This closes a small battery case for good, so that a child cannot open it.

Datum: middle of the case in plan, z from its underside. The case is 40 × 22.5 mm outside, with a snout at the front that reaches x 24.1, 7.2 mm wide at y 3.5. Its mouth is at z 9.7, and the finished pack may be no higher than 10.4. Five wedges stand 0.6 mm proud of its walls: at x ±13 on both long sides, and on the snout's end. Each is 3 mm wide, slopes out from the wall between z 7.4 and 6.4 and has a square underside at z 6.2. The pack slides into a holder with 1.1 mm of room round it, save at eight guide ribs, 2 mm from its corners, which stand 0.25 mm off it.

Two 1 mm pins enter from above at x 21.7, y 2.23 and 4.77. A foam pad on the cell pushes up lightly. One per pack, 100,000 a year.

The lid has to flex once over the wedges and then hold. PP allows that without cracking, and one injection moulding makes plate and catches together.

The plate follows the case and its snout and is 0.6 mm thick, from z 9.7 to 10.3. Five loops hang from its edge, one for each wedge. They ride down the slopes and snap under the square faces, which do not let them slide back. Each has a 3.1 mm window and a bar 1 mm deep below it. The loops stand 0.85 mm off the wall, inside the 1.1 mm allowed.

The bars lie between z 5.1 and 6.1, 0.1 mm below the wedges' undersides. Bars level with the wedges would leave no play, and a lid or case moulded 0.05 mm off might not snap in. The plate's top stays down at z 10.3, because the foam pad lifts the lid by that play, to z 10.4, and the pack may not pass 10.4.

The plate's top edge has a 0.3 mm chamfer that leads the pack into its holder. Two funnels, 1.9 mm wide at the top and about 1.2 mm below, guide the pins.

The part in build123d (millimetres):

```python
"""Pack lid. Five loops snap over the case's wedges for good; a chamfer leads the pack in, and two funnels the header's pins."""

import math
from build123d import *

SLOPE = math.tan(math.radians(1))  # draft of the plastic pieces
DEEP_SLOPE = math.tan(math.radians(0.6))  # draft of their ribs, posts and bores
HEADER_PITCH = 2.54
HEADER_PIN = (1, 3.5)
PACK = (40, 22.5, 10.4)
PACK_WALL = 0.7
PACK_CORNER = 1.3
LID_CHAMFER = 0.3
PACK_SOCKET, SNOUT_Y, SOCKET_PLAY = (3.2, 5.6, 4.5), 3.5, 0.1  # the socket's snout stands off centre, so that the pack enters its holder one way only
SOCKET_ROOM = [size + 2 * SOCKET_PLAY for size in PACK_SOCKET[:2]]
SOCKET_X, SNOUT_X, SNOUT_W = (PACK[0] + SOCKET_ROOM[0]) / 2, PACK[0] / 2 + SOCKET_ROOM[0] + PACK_WALL, SOCKET_ROOM[1] + 2 * PACK_WALL
LID_Z = PACK[2] - PACK_WALL
CATCH_X = (-13, 13)
CATCH_W = 3
CATCH_Z = LID_Z - 3.5
LOOP_BAR = 1
SNAP_PLAY = 0.1  # between the loops' bars and the wedges; the cell's pad lifts the lid by it
LID_TOP = PACK[2] - SNAP_PLAY


def rounded_outline(points, radii):
    """A closed outline through coplanar points, with a radius at each corner."""
    points, ends = [Vector(p) for p in points], []
    for before, p, after, r in zip(points[-1:] + points, points, points[1:] + points[:1], radii):
        a, b = (before - p).normalized(), (after - p).normalized()
        reach = r / math.tan(math.radians(a.get_angle(b)) / 2)
        ends.append((p + a * reach, -a, p + b * reach))
    edges = []
    for (start, way, end), following in zip(ends, ends[1:] + ends[:1]):
        edges += [Edge.make_tangent_arc(start, way, end)] if start != end else []
        edges.append(Edge.make_line(end, following[0]))
    return Wire(edges)


def turned(profile, at=(0, 0, 0)):
    """A solid of revolution about z from (radius, z) points."""
    return Pos(at) * Solid.revolve(Face(Wire.make_polygon([(r, 0, z) for r, z in profile])), 360, Axis.Z)


def taper(d, z0, z1, at=(0, 0), slope=SLOPE):
    """A drafted round that is d across at z0 and narrows toward z1."""
    return turned([(0, z0), (d / 2, z0), (d / 2 - slope * abs(z1 - z0), z1), (0, z1)], (*at, 0))


def block(length, width, r, z0, z1, at=(0, 0), slope=SLOPE):
    """A drafted block with round corners that has its size at z0 and narrows toward z1."""
    def outline(z, less):
        x, y = length / 2 - less, width / 2 - less
        return rounded_outline([(at[0] + i * x, at[1] + j * y, z) for i, j in ((1, 1), (-1, 1), (-1, -1), (1, -1))], [max(r - less, 0.1) if r else 0] * 4)
    return Solid.make_loft([outline(z0, 0), outline(z1, slope * abs(z1 - z0))], ruled=True)


def pack_shape(z0, z1, slope):
    """The pack's plan with its snout, narrowing from z0 toward z1."""
    def outline(z, less):
        x, y, side, snout = PACK[0] / 2 - less, PACK[1] / 2 - less, SNOUT_W / 2 - less, SNOUT_X - less
        plan = [(-x, y), (-x, -y), (x, -y), (x, SNOUT_Y - side), (snout, SNOUT_Y - side), (snout, SNOUT_Y + side), (x, SNOUT_Y + side), (x, y)]
        return rounded_outline([(*at, z) for at in plan], [r - less for r in (*[PACK_CORNER] * 3, 0.5, 0.9, 0.9, 0.5, PACK_CORNER)])
    return Solid.make_loft([outline(z0, 0), outline(z1, slope * abs(z1 - z0))], ruled=True)


def on_wall(x, y, facing):
    """A place on the pack's outline, with x along the wall and y out of it."""
    return Pos(x, y) * Rot(0, 0, facing - 90)


def across(profile, width):
    """A profile in y and z, drawn out along x."""
    return Solid.extrude(Face(Wire.make_polygon([(-width / 2, y, z) for y, z in profile])), (width, 0, 0))


CATCHES = [*(on_wall(x, side * PACK[1] / 2, side * 90) for x in CATCH_X for side in (1, -1)), on_wall(SNOUT_X, SNOUT_Y, 0)]


def loop_window():
    """The window in one of the lid's loops, open above."""
    return block(CATCH_W + 0.1, 3, 0, CATCH_Z - SNAP_PLAY, PACK[2], (0, 1.5), -DEEP_SLOPE)


foot, edge = CATCH_Z - SNAP_PLAY - LOOP_BAR, LID_TOP - LID_CHAMFER
profile = [(-0.5, LID_TOP), (-0.5, LID_Z), (0.03, LID_Z), (0.07, foot + 0.5), (0.3, foot), (PACK_WALL + 0.1, foot), (PACK_WALL + 0.15, edge), (PACK_WALL + 0.15 - LID_CHAMFER, LID_TOP)]
loop = (across(profile, 2 * CATCH_W) & block(CATCH_W + 2 * LOOP_BAR + 0.2, 4, 0, PACK[2], foot, slope=DEEP_SLOPE)).cut(loop_window())
with BuildPart() as lid:
    add([pack_shape(edge, LID_Z, 0), pack_shape(edge, LID_TOP, 1)])
    add([at * loop for at in CATCHES])
    add([taper(HEADER_PIN[0] + 1, PACK[2], LID_Z, (SOCKET_X, SNOUT_Y + side * HEADER_PITCH / 2), 0.55) for side in (1, -1)], mode=Mode.SUBTRACT)

result = lid.part
```
